An upright wall parts a bench analyzer's wet front from its electrics and carries both. 400 yearly. Millimetres: x right, y back, z up from bench; front face y 150.

- Pan, top z 9.5: M4, x 45/165/285, y 162
- Rear case, seat y 240: M4, x 72/284, z 326
- Bay wall: M4, x 306, z 50/135/240
- Side wall: M4, x 331, z 95/175
- Deck: M4, x 36/90/164, z 182
- Supply, 1.8 kg: M4, x 34/149, z 32/128
- Boards: M3, x 24/134, z 167/307; x 201/275, z 123/169
- Shield: M3, x 184/292, z 132
- Pump motors Ø25: (224,222), (274,222); M3 (−17,−17), (17,−17), (7,20.5) from each
- Plunger pump (172,240): Ø2 plunger passes through; M3, ±15.5/±24.5 sideways
- Cable bushes Ø14: (175,322), (152,152), (192,196), (156,205)
- Clips: M3, (149,328), (122,75)
- Side cover: M3 along x, seat (12,188,307)
- Warm air rises out

Nearly every requirement is a hole in one plane, so this is a laser-cut sheet: 1.5 mm DC01 steel, folded on the brake and zinc-plated against the wet side.

The foot bends back 20 mm onto the pan, over the three screws at y 162. At z 338 the sheet turns back to y 240, then 20 mm down to meet the rear case. One blank is thus wall, roof and rear fixing, and the two bends stiffen the top edge. Ten slots of 56 × 8 mm in the roof let warm air out.

To the right the plate runs on to x 344, but only up to z 256, to reach the side wall. At the left edge a tab 16 mm high bends back to give the side cover's screw a seat at x 12. A 2 mm notch above and below frees its bend.

Motor holes are 25.6 mm, so the pumps' own seats place the motors. Where a screw has no other thread, the hole takes a pressed-in nut or standoff.

The part in CadQuery (millimetres):

```python
"""Bulkhead."""

import cadquery as cq

WIDTH = 356
FOOT_H = 8
SERVICE_SCREW_AT = (188, 307)
SERVICE_EAR = (12, 16)  # the cover's screw goes into an ear of the bulkhead: its x and its height
VENT = (4, 50)
VENT_PITCH = 11
SHEET = 1.5
FLOOR_Z = FOOT_H + SHEET
PAN_Y = (21, 240)
BULKHEAD_X, BULKHEAD_Y, BULKHEAD_Z, ROOF_X, FLANGE = (13, 316), 150, 338, (56, 300), 20
BAY_X, BAY_Z, SIDE_X = 316, 256, 345
DECK_Z = 171
CLINCH = {3: (4.2, 6.3, 1.5), 4: (5.4, 7.9, 2)}  # hole, body, height
CLEAR = {2: 2.4, 2.5: 2.9, 3: 3.4, 4: 4.5}
BUSH_D = 14
BUSHES_AT = [(175, 322), (152, 152), (192, 196), (156, 205)]  # arm, under the deck, probes, swing motor
CLIP_POSTS = [(149, 328), (122, 75)]  # x and z
SUPPLY_AT = (91.5, 80)
SUPPLY_HOLES = (115, 96)
SIPPER_AT = (172, 240)
PUMP_SCREWS = 31
MOUNT_SCREWS = 49
PUMP_X, PUMP_Z = (224, 274), 222
PUMP_HOLES = [(-17, -17), (17, -17), (7, 20.5)]
GEAR_MOTOR = (25, 52)
BOARD_INSET = 5
MAIN_BOARD, MAIN_AT = (120, 150), (139, 162)
AMP_BOARD = (84, 56)
AMP_AT = (280, 118)


def grid(width, height, about=(0, 0)):
    return [(about[0] + i * width / 2, about[1] + j * height / 2) for j in (-1, 1) for i in (-1, 1)]


def level(z):
    return cq.Workplane("XY", origin=(0, 0, z))


def front(y):
    """An upright plane that faces the user: sketches in x and z."""
    return cq.Workplane("XZ", origin=(0, y, 0))


def side(x):
    """An upright plane that faces right: sketches in y and z."""
    return cq.Workplane("YZ", origin=(x, 0, 0))


def holes(frame, points, d):
    """Cutters for holes through a sheet that lies on the frame."""
    return frame.pushPoints(points).circle(d / 2).extrude(SHEET)


def folded(frame, line, width, t=SHEET):
    """Sheet of thickness t to the left of a line that turns left, bent at an inner radius of t, drawn out along the frame's normal."""
    points = [cq.Vector(*p) for p in line]
    runs = [(b - a).normalized() for a, b in zip(points, points[1:])]
    lefts = [cq.Vector(-run.y, run.x) for run in runs]
    others = [p + (a + b) * (t / (1 + a.dot(b))) for p, a, b in zip(points, [lefts[0], *lefts], [*lefts, lefts[-1]])]
    sheet = frame.polyline([(p.x, p.y) for p in points + others[::-1]]).close().extrude(width)
    for outer, inner in zip(points[1:-1], others[1:-1]):
        for corner, r in ((inner, t), (outer, 2 * t)):
            middle = frame.plane.toWorldCoords((corner.x, corner.y, width / 2)).toTuple()
            sheet = sheet.edges(cq.selectors.NearestToPointSelector(middle)).fillet(r)
    return sheet


def board_holes(size, at):
    """Screws of a board that extends to the left of and above its corner."""
    return grid(size[0] - 2 * BOARD_INSET, size[1] - 2 * BOARD_INSET, (at[0] - size[0] / 2, at[1] + size[1] / 2))


BULKHEAD_SCREWS = [(x, BULKHEAD_Y + 12) for x in (45, 165, 285)]
BAY_SCREWS = [(BAY_X - 10, z) for z in (50, 135, 240)]
DECK_SCREWS = [(x, DECK_Z + 11) for x in (36, 90, 164)]
SUPPLY_SCREWS = grid(*SUPPLY_HOLES, SUPPLY_AT)
HIGH_SHELL_SCREWS = [(72, BULKHEAD_Z - 12), (WIDTH - 72, BULKHEAD_Z - 12)]
SIDE_SCREWS = [(SIDE_X - 14, z) for z in (95, 175)]
MAIN_SCREWS = board_holes(MAIN_BOARD, MAIN_AT)
AMP_SCREWS = board_holes(AMP_BOARD, AMP_AT)
SHIELD_X = (AMP_AT[0] - AMP_BOARD[0] - 4, AMP_AT[0] + 4)
SHIELD_SCREWS = [(x, AMP_AT[1] + 14) for x in (SHIELD_X[0] - 8, SHIELD_X[1] + 8)]
SIPPER_HOLES = [(SIPPER_AT[0] + dx, SIPPER_AT[1]) for dx in (-MOUNT_SCREWS / 2, -PUMP_SCREWS / 2, 0, PUMP_SCREWS / 2, MOUNT_SCREWS / 2)]
PUMPS = [(x, PUMP_Z) for x in PUMP_X]
COVER_SCREWS = [(x + dx, z + dz) for x, z in PUMPS for dx, dz in PUMP_HOLES]

(x0, x1), y = BULKHEAD_X, BULKHEAD_Y
wall = folded(side(x0), [(y, BULKHEAD_Z - 6), (y, FLOOR_Z), (y + FLANGE, FLOOR_Z)], x1 - x0)
wall = wall.union(
    folded(
        side(ROOF_X[0]),
        [(PAN_Y[1], BULKHEAD_Z - FLANGE), (PAN_Y[1], BULKHEAD_Z), (y, BULKHEAD_Z), (y, BULKHEAD_Z - FLANGE)],
        ROOF_X[1] - ROOF_X[0],
    )
)
wall = wall.union(
    cq.Workplane(origin=(x1, y, FLOOR_Z + 5)).box(SIDE_X - 1 - x1, SHEET, BAY_Z - FLOOR_Z - 5, centered=False)
)

# The ear for the service cover's screw, between two relief notches
(x, height), (screw_y, z) = SERVICE_EAR, SERVICE_SCREW_AT
wall = wall.cut(cq.Workplane(origin=(x, y, z - height / 2 - 2)).box(3 * SHEET, SHEET, height + 4, centered=False))
wall = wall.union(folded(level(z - height / 2), [(x, screw_y + height / 2), (x, y), (x + 10, y)], height))

back = y + SHEET
wall = (
    wall.cut(holes(side(x), [SERVICE_SCREW_AT], CLINCH[3][0]))
    .cut(holes(level(FLOOR_Z), BULKHEAD_SCREWS, CLINCH[4][0]))
    .cut(holes(front(PAN_Y[1]), HIGH_SHELL_SCREWS, CLINCH[4][0]))
    .cut(holes(front(back), BAY_SCREWS, CLINCH[4][0]))
    .cut(holes(front(back), MAIN_SCREWS + AMP_SCREWS + SHIELD_SCREWS + COVER_SCREWS + CLIP_POSTS, CLINCH[3][0]))
    .cut(holes(front(back), DECK_SCREWS + SUPPLY_SCREWS + SIDE_SCREWS, CLEAR[4]))
    .cut(holes(front(back), SIPPER_HOLES, CLEAR[3]))
    .cut(holes(front(back), PUMPS, GEAR_MOTOR[0] + 0.6))
    .cut(holes(front(back), BUSHES_AT, BUSH_D))
)

vents = (
    cq.Workplane(origin=(WIDTH / 2, y + 45, BULKHEAD_Z))
    .rarray(2 * VENT_PITCH, 1, 10, 1)
    .slot2D(56, 2 * VENT[0], 90)
    .extrude(-SHEET)
)
result = wall.cut(vents)
```
